A 10 mm side plate on a swinging track arm is too limp sideways for the 1,170 Nm of a skid turn, and this piece stiffens it. Seen from its middle on the plate's face, M10 screws are at x = −115, 0 and 115 and y = ±22, with an M8 lock screw at (115, 0). A support arm 88 mm wide lies flat on the piece from x = −137, where its thicker root ends, to 20. A wheel comes to y = −67, a roller to y = 66 and the idler to x = 147; the track's edge runs 55 mm above the plate. A spanner must pass at (57, 0). It works in mud, and 120 a year are required.

Stiffness has to come from height, since the plate already lies flat. I fold a channel from 5 mm 5052 with flanges 50 mm high, which stay 5 mm inside the track's edge. Before the cut-outs its second moment of area is about 233,000 mm⁴, against 1,170 for its flat web alone.

The outer width is 112 mm. After two 5 mm walls and two 6.5 mm bend radii, 89 mm of flat web remains, just enough for the 88 mm support arm. The flanges then clear the wheel by 11 mm and the roller by 10 mm. At 270 mm long, the channel stops 12 mm short of the idler.

The web has six 11 mm holes for the M10 screws, a 9 mm hole for the lock screw and a 54 mm round window for the spanner. There is also a rectangular window of 64 × 50 mm, and each flange has a long slot and cut corners. The whole blank is laser cut flat before two 90° bends.

CAD program (build123d, mm):

```python
"""Frame channel."""

from build123d import *

RAIL_T = 5
RAIL_PITCH = 115
RAIL_V = 22
CLEARANCE = {3: 3.4, 4: 4.5, 5: 5.5, 6: 6.6, 8: 9, 10: 11}


def outline(*corners):
    """A sketch through corners (x, y), or (x, y, radius) where they are rounded."""
    with BuildSketch() as sketch:
        Polygon(*[c[:2] for c in corners], align=None)
        for x, y, *radius in corners:
            if radius:
                fillet(sketch.vertices().sort_by_distance((x, y, 0))[0], radius[0])
    return sketch.sketch


def bent(corners, thickness, radius):
    """The section of a bent sheet; the metal lies to the left of the line through the corners."""
    points = [Vector(*c) for c in corners]
    ways = [(b - a).normalized() for a, b in zip(points, points[1:])]
    near, far = [], []
    for k, point in enumerate(points):
        before, after = ways[max(k - 1, 0)], ways[min(k, len(ways) - 1)]
        across = Vector(0, 0, 1).cross(before + after) * (thickness / (1 + before.dot(after)))
        turn = before.cross(after).Z
        radii = [(), ()] if abs(turn) < 1e-9 else [(radius + thickness,), (radius,)][:: 1 if turn > 0 else -1]
        near.append((point.X, point.Y, *radii[0]))
        far.append((point.X + across.X, point.Y + across.Y, *radii[1]))
    return outline(*near, *reversed(far))


FLANGE_H, RAIL_R = 50, 6.5


def flange_relief(half):
    """What is cut from a rail's flange: a slot, and both corners."""
    with BuildSketch() as sketch:
        with Locations((0, 33)):
            SlotOverall(half, 14)
        for e in (1, -1):
            add(outline((e * half, 30), (e * half, FLANGE_H), (e * (half - 45), FLANGE_H)))
    return sketch.sketch


half = RAIL_PITCH + 20
with BuildPart() as channel:
    extrude(Plane.YZ * bent([(-56, FLANGE_H), (-56, 0), (56, 0), (56, FLANGE_H)], RAIL_T, RAIL_R), half, both=True)
    extrude(Plane.XZ * flange_relief(half), 60, both=True, mode=Mode.SUBTRACT)
    with BuildSketch():
        with Locations((-RAIL_PITCH / 2, 0)):
            RectangleRounded(64, 50, 8)
        with Locations((RAIL_PITCH / 2, 0)):
            Circle(27)
        with Locations((RAIL_PITCH, 0)):  # for the tensioner's lock screw
            Circle(CLEARANCE[8] / 2)
        with GridLocations(RAIL_PITCH, 2 * RAIL_V, 3, 2):
            Circle(CLEARANCE[10] / 2)
    extrude(amount=RAIL_T, mode=Mode.SUBTRACT)

result = channel.part
```
